- This crosspiece joins the two rear casters of an indoor robot to its frame. 2,000 a year.
- Datum: midway between the casters' swivel axes, level with the tops of their plates.
- Casters: axes 128 mm left and right; plates 60 × 60 mm with four M6 holes at 48 mm pitch. Each wheel trails by 20 mm, swings through a 53 mm radius, and its top is 21.5 mm below the datum.
- Two frame shelves bear on top, between 65 and 84 mm out; M5 screws at 73 mm out, 20 mm fore and aft.
- The battery's socket, 24 × 8 mm with two M3 screws 34 mm apart, faces forward, 20 mm to the right, 10.5 mm below and 40.5 mm ahead of the datum.
- Leads pass upward 5 mm ahead of the datum: a 16 mm grommet 37 mm to the right, a 25 mm one 37 mm to the left.
- Load: 160 N a caster, plus knocks from steps.

The worst steady case is a wheel swung outward: 160 N at 148 mm from the middle, 64 mm beyond the shelf, so 10.2 N m. A flat strip would be springy here; a channel with its lips down is stiff and leaves a flat top for the shelves. In 2 mm S235, 81 mm wide with 20 mm lips, its section modulus is about 440 mm³ and the stress 23 MPa, or about 30 at the socket's opening, which leaves the rest for knocks.

The lips end 3.5 mm above the wheels' tops, so the casters swivel freely beneath. The width takes the 60 mm plates between the bends, and the length of 324 mm ends 4 mm beyond them.

It is laser-cut and bent twice. Clinch nuts take all the caster and frame screws, in holes of 8.7 and 6.4 mm, so nothing has to be held from behind. The front lip doubles as the panel for the battery's socket.

The model, in OpenSCAD:

```openscad
// Caster beam. Carries the rear casters, and in its front lip the battery's socket.
//
// The origin lies on the floor, 150 ahead of the brief's datum and 85 below it; the front is toward -y, and the left toward +x.

$fn = 96;
EPS = 0.01;

SIDES = [1, -1];

CASTER_X = 128;
CASTER_Y = 150;
CASTER_H = 85;
CASTER_HOLES = 48;
SHEET = 2;
BEAM_TOP = CASTER_H + SHEET;
BEAM_W = 81;
BEAM_HALF = 162;
BEAM_LIP = 20;
BEAM_GROMMET = [-37, 145];
GROMMET_PLAY = 0.2;
BATTERY_GROMMET = [37, 145];
BATTERY_GROMMET_D = 25;  // its bore of 19 passes the XT60 plug of the finished harness
BEAM_BOLT_X = 73;
BEAM_BOLT_YS = [CASTER_Y - 20, CASTER_Y + 20];
PACK_SOCKET_X = -20;  // in this beam's front lip
PACK_SOCKET_Z = 74.5;
PACK_SOCKET = [24, 8];
PACK_SOCKET_PITCH = 34;
TRAY_HOLE_D = 16;

CLINCH_HOLE_5 = 6.4;
CLINCH_HOLE_6 = 8.7;
CASTER_BOLTS = [
    for (side = SIDES, dy = [-1, 1], dx = [-1, 1])
        [side * CASTER_X + dx * CASTER_HOLES / 2, CASTER_Y + dy * CASTER_HOLES / 2]
];
REAR_BEAM_BOLTS = [for (y = BEAM_BOLT_YS, side = SIDES) [side * BEAM_BOLT_X, y]];
PACK_SOCKET_Y = CASTER_Y - BEAM_W / 2;


// An upright section, w wide, with its two top corners rounded.
module arch(w, bottom, top, r) {
    hull() {
        translate([-w / 2, bottom])
            square([w, top - r - bottom]);
        for (side = SIDES)
            translate([side * (w / 2 - r), top - r])
                circle(r);
    }
}

// Sheet bent with an inside radius of its thickness.
module beam_channel() {
    translate([0, CASTER_Y, 0])
        rotate([90, 0, 90])
            linear_extrude(2 * BEAM_HALF, center = true)
                difference() {
                    arch(BEAM_W, BEAM_TOP - BEAM_LIP, BEAM_TOP, 2 * SHEET);
                    arch(BEAM_W - 2 * SHEET, BEAM_TOP - BEAM_LIP - EPS, BEAM_TOP - SHEET, SHEET);
                }
}

// Holes through the top of the beam.
module holes(points, d) {
    for (p = points)
        translate([p[0], p[1], BEAM_TOP - SHEET - EPS])
            cylinder(h = SHEET + 2 * EPS, d = d);
}

// The battery's socket and its two bolts, through the front lip.
module pack_socket() {
    translate([PACK_SOCKET_X, PACK_SOCKET_Y + SHEET + EPS, PACK_SOCKET_Z])
        rotate([90, 0, 0])
            linear_extrude(SHEET + 2 * EPS) {
                offset(r = 1)
                    square([PACK_SOCKET[0] + 0.4 - 2, PACK_SOCKET[1] + 0.4 - 2], center = true);
                for (side = SIDES)
                    translate([side * PACK_SOCKET_PITCH / 2, 0])
                        circle(1.7);
            }
}


difference() {
    beam_channel();
    holes(CASTER_BOLTS, CLINCH_HOLE_6);
    holes(REAR_BEAM_BOLTS, CLINCH_HOLE_5);
    holes([BEAM_GROMMET], TRAY_HOLE_D + GROMMET_PLAY);
    holes([BATTERY_GROMMET], BATTERY_GROMMET_D + GROMMET_PLAY);
    pack_socket();
}
```
